This body carries one pipetting channel along the robot's arm. The next body is 18 mm away in y; its ball blocks, 28.9 mm long, sit at z 105 and 187 and reach behind this body from x 90.

Datum: end of the raised pump's nozzle; x to the arm, z up.
- Arm: two ball blocks, faces at x 90, y -4.25, z 133 and 215, 20 mm high; M3 threads 10 x 15 mm apart. The arm blocks access from behind.
- Scale head: seat x 87, z 160; two M2, 14 mm apart.
- Pump: top z 224, descends 170 mm. Rail 7 x 240 mm: x 56 to 63, base y -8.75, top z 223. Its blocks: z 165 and 210, 22.5 mm long. Solid end stops wanted.
- Two 16 mm gearmotors, shafts down, M2 screws 13 mm apart: lift at (45, -8.2), drive at (119.5, -4.25). The drive's pinion reaches up to z 241.
- Circuit board above z 248: M3 at x 60 and 104, z 253.
- Lift home sensor, hung from z 241.5: M3 at (49.75, 0). Cable ties at (55.5, 0) and (133, -4.25).

The nozzle pushes up with 20 N. 600 a year.

Neighbours at 18 mm leave room for a 17 mm body and 1 mm of air. I mill it from aluminium 6061-T6, with rail seat, block seats and outline in one set-up, so that the lift runs square to the arm.

The 20 N acts 90 mm from the block faces: 1.8 N m, or 22 N on each block at 82 mm spacing. The blocks bolt to 5.5 mm thick webs. Windows behind these, 27 mm high, let a spanner reach the screw heads from the side. A lip over the upper block squares the body before tightening.

The lift rail lies in a 1 mm deep seat on a 4 mm wall. The pocket round it runs from z -16.25 to 224. Its top stops the pump, and its bottom stops the lower block after 170 mm.

Above, a 3 mm shelf holds the drive motor. The lift motor takes the screw's thrust, so its shelf is 8 mm, stepped down to 6 mm beyond y -3.75 to clear the next lift motor. A 9 mm thick tab carries the board, and two open grooves take the sensor leads. Inside corners suit a 5 mm cutter, but the grooves and the relief in the lip's corner are 4.4 mm wide and need a 4 mm one.

CAD program (FreeCAD, mm):

```python
"""High cassette."""

import FreeCAD as App
import Part
from FreeCAD import Vector
import math

UP = Vector(0, 0, 1)
DOWN = Vector(0, 0, -1)
REAR = Vector(0, 1, 0)
RIGHT = Vector(1, 0, 0)
LEFT = Vector(-1, 0, 0)
THREAD_PITCH = {2: 0.4, 3: 0.5, 4: 0.7, 5: 0.8, 6: 1, 7: 0.5, 8: 1.25, 12: 1.75}


def spots(xs, ys, zs):
    return [Vector(x, y, z) for x in xs for y in ys for z in zs]


def pair(half, middle=0):
    return [middle - half, middle + half]


SIZE_7 = {"w": 7, "seat": 2.5, "block_l": 22.5, "block_h": 8}
SIZE_9 = {"block_w": 20, "along": 10, "across": 15}

BEAM_Z = 595
BOARD_T = 1.6
NOZZLE_Z = 435
LANE_T = 8.4
CUTTER_R = 2.5
STROKE = 61
SLIDE_Z = 127
SLIDE_H = 28
SPINE_X = (41, 68.5)
HEAD_H = 8
HEAD_Z = SLIDE_Z + SLIDE_H + STROKE
PUMP_TOP = HEAD_Z + HEAD_H
Z_FLAG_X = 41
WAY_W = 4.4
WAY_DEEP = 2
ARM_MID = BEAM_Z - NOZZLE_Z
CASSETTE_T, CASSETTE_X, CASSETTE_Y, CASSETTE_Z, SEAT_X, WEB, WALL = 17, (56, 87), -4.25, (-25, 241.5), 90, 3, 4
CASSETTE_SIDES, BAR_X, BAR_TOP, TAB_X, TAB_H, TAB_T = pair(CASSETTE_T / 2, CASSETTE_Y), (35.5, 138), CASSETTE_Z[1] + 6, 108, 10, 9
LEVELS, SEAT_H, SPANNER_X, LIP = {"High": (133, 215), "Low": (105, 187)}, 27, (71, 84.5), (7, 6)
READER_SCREWS = spots([CASSETTE_X[1] + 2.5], [CASSETTE_Y], pair(7, ARM_MID))
TIE_EYES = [Vector(55.5, 0, BAR_TOP), Vector(133, CASSETTE_Y, BAR_TOP)]
Z_TRAVEL, Z_RAIL_L, Z_BLOCK_Z, REBATE_X = 170, 240, (165, 210), 73.5
Z_RAIL_MID = PUMP_TOP - 1 - Z_RAIL_L / 2
Z_RAIL_SCREWS = spots([CASSETTE_X[0] + SIZE_7["w"] / 2], [CASSETTE_SIDES[0] + WALL + SIZE_7["seat"]],
                      [Z_RAIL_MID + 45 * k - 112.5 for k in range(6)])
LIFT_NUT = (14, 8, 15)
Y_MOTOR_AT = Vector(119.5, CASSETTE_Y, CASSETTE_Z[1] + WEB)
Z_WEB = 8
Z_MOTOR_AT = Vector(SPINE_X[0] + LIFT_NUT[1] / 2, -(LANE_T + LIFT_NUT[1]) / 2, CASSETTE_Z[1] + Z_WEB)
Y_MOTOR_SCREWS = spots(pair(6.5, Y_MOTOR_AT.x), [Y_MOTOR_AT.y], [CASSETTE_Z[1]])
Z_MOTOR_SCREWS = spots(pair(6.5, Z_MOTOR_AT.x), [Z_MOTOR_AT.y], [CASSETTE_Z[1]])
Z_SENSOR_SCREW = Vector(Z_FLAG_X + 8.75, 0, CASSETTE_Z[1] - 2.5)
BOARD_SCREWS = spots(pair(22, (CASSETTE_X[0] + TAB_X) / 2), [CASSETTE_SIDES[0] + TAB_T + BOARD_T], [BAR_TOP + 1 + 4.5])
RAIL_SEAT = 1


def block(xs, ys, zs):
    return Part.makeBox(xs[1] - xs[0], ys[1] - ys[0], zs[1] - zs[0], Vector(xs[0], ys[0], zs[0]))


def holes(places, way, d, depth, above=0):
    """Holes along way: depth back from each place, above beyond it."""
    return [Part.makeCylinder(d / 2, depth + above, place - way * depth, way) for place in places]


def tapped(places, way, d, depth):
    """Blind threads, with the core hole three pitches deeper."""
    pitch = THREAD_PITCH[d]
    return holes(places, way, d, depth) + holes(places, way, d - pitch, depth + 3 * pitch)


def plate(edges, y, depth):
    """Extrudes a closed outline from y towards the closed side."""
    return Part.Face(Part.Wire(edges)).extrude(Vector(0, -depth, 0))


def round_corners(body, corners, radius=CUTTER_R):
    """Rounds the edges along y that stand at these corners in x and z."""
    edges = [e for e in body.Edges if e.BoundBox.YLength > 1
             and any(math.hypot(e.CenterOfMass.x - x, e.CenterOfMass.z - z) < 0.01 for x, z in corners)]
    return body.makeFillet(radius, edges)


def side_pocket(xs, ys, zs):
    """A pocket that is milled along y."""
    return round_corners(block(xs, ys, zs), [(x, z) for x in xs for z in zs])


level = "High"

(front, back), (bottom, bar), (closed, opened) = CASSETTE_X, CASSETTE_Z, CASSETTE_SIDES
lip = LEVELS[level][1] + SIZE_9["block_w"] / 2
lowest = Z_BLOCK_Z[0] - SIZE_7["block_l"] / 2 - Z_TRAVEL
lower, upper = [pair(SEAT_H / 2, z) for z in LEVELS[level]]

points = [
    (SEAT_X + WAY_W, lip),
    (SEAT_X + LIP[0], lip),  # it squares the cassette on its upper block
    (SEAT_X + LIP[0], lip + LIP[1]),
    (back, lip + LIP[1]),
    (back, bar),
    (BAR_X[1], bar),
    (BAR_X[1], bar + WEB),
    (TAB_X, bar + WEB),
    (TAB_X, BAR_TOP + TAB_H),
    (front, BAR_TOP + TAB_H),
    (front, bar + Z_WEB),
    (BAR_X[0], bar + Z_WEB),
    (BAR_X[0], bar),
    (front, bar),
    (front, bottom),
    (back, bottom),
    (back, lower[0]),
    (SEAT_X, lower[0]),
    (SEAT_X, lower[1]),
    (back, lower[1]),
    (back, upper[0]),
    (SEAT_X, upper[0]),
    (SEAT_X, lip),
]
outline = [Vector(x, opened, z) for x, z in points]
relief = Part.Arc(outline[-1], Vector(SEAT_X + WAY_W / 2, opened, lip + WAY_W / 2), outline[0]).toShape()
cassette = plate(Part.makePolygon(outline).Edges + [relief], opened, CASSETTE_T)
cassette = round_corners(cassette, [
    (back, lower[0]), (back, lower[1]), (back, upper[0]), (back, lip + LIP[1]),
    (back, bar), (TAB_X, bar + WEB), (front, bar + Z_WEB), (front, bar),
])

half = WAY_W / 2
reader_way = [
    (SEAT_X, ARM_MID - half), (80 - half, ARM_MID - half), (80 - half, BAR_TOP + 3),
    (80 + half, BAR_TOP + 3), (80 + half, ARM_MID + half), (SEAT_X, ARM_MID + half),
    (SEAT_X, ARM_MID - half),
]
reader_way = plate(Part.makePolygon([Vector(x, opened, z) for x, z in reader_way]).Edges, opened, WAY_DEEP)
reader_way = round_corners(reader_way, [(80 - half, ARM_MID - half)], half)
sensor_way = block(pair(half, 60), (opened - WAY_DEEP, opened), (bar - 3, BAR_TOP + 3))

cuts = [side_pocket(SPANNER_X, (closed, opened), zs) for zs in (lower, upper)]
cuts += [
    block(BAR_X, (closed + TAB_T, opened), (BAR_TOP, BAR_TOP + TAB_H)),
    side_pocket((0, REBATE_X), (closed + WALL + RAIL_SEAT, opened), (lowest, PUMP_TOP)),  # its ends are the stops in z
    side_pocket((0, REBATE_X), (closed + WALL + SIZE_7["block_h"] - 1, opened), (bottom - 5, PUMP_TOP)),
    side_pocket((0, front + SIZE_7["w"]), (closed + WALL, opened), (bottom - 5, bar)),
    reader_way,
    sensor_way,
]
cuts += holes([Z_MOTOR_AT, Y_MOTOR_AT], DOWN, 7, 0, above=Z_WEB)
cuts += holes(Y_MOTOR_SCREWS + Z_MOTOR_SCREWS, DOWN, 2.4, Z_WEB)
for z in LEVELS[level]:
    screws = spots([SPANNER_X[1]], pair(SIZE_9["along"] / 2, CASSETTE_Y), pair(SIZE_9["across"] / 2, z))
    cuts += holes(screws, LEFT, 3.4, SEAT_X - SPANNER_X[1])
cuts += holes(TIE_EYES, UP, 3.4, BAR_TOP - bar)
cuts += holes(BOARD_SCREWS, REAR, 3, BOARD_T + TAB_T)
cuts += holes([Z_SENSOR_SCREW], DOWN, 3, BOARD_T + TAB_T)
cuts += holes(Z_RAIL_SCREWS, REAR, 2, SIZE_7["seat"] + WALL)
cuts += tapped(READER_SCREWS, RIGHT, 2, 7)

for tool in cuts:
    cassette = cassette.cut(tool)

result = cassette.removeSplitter()
Part.show(result)
```
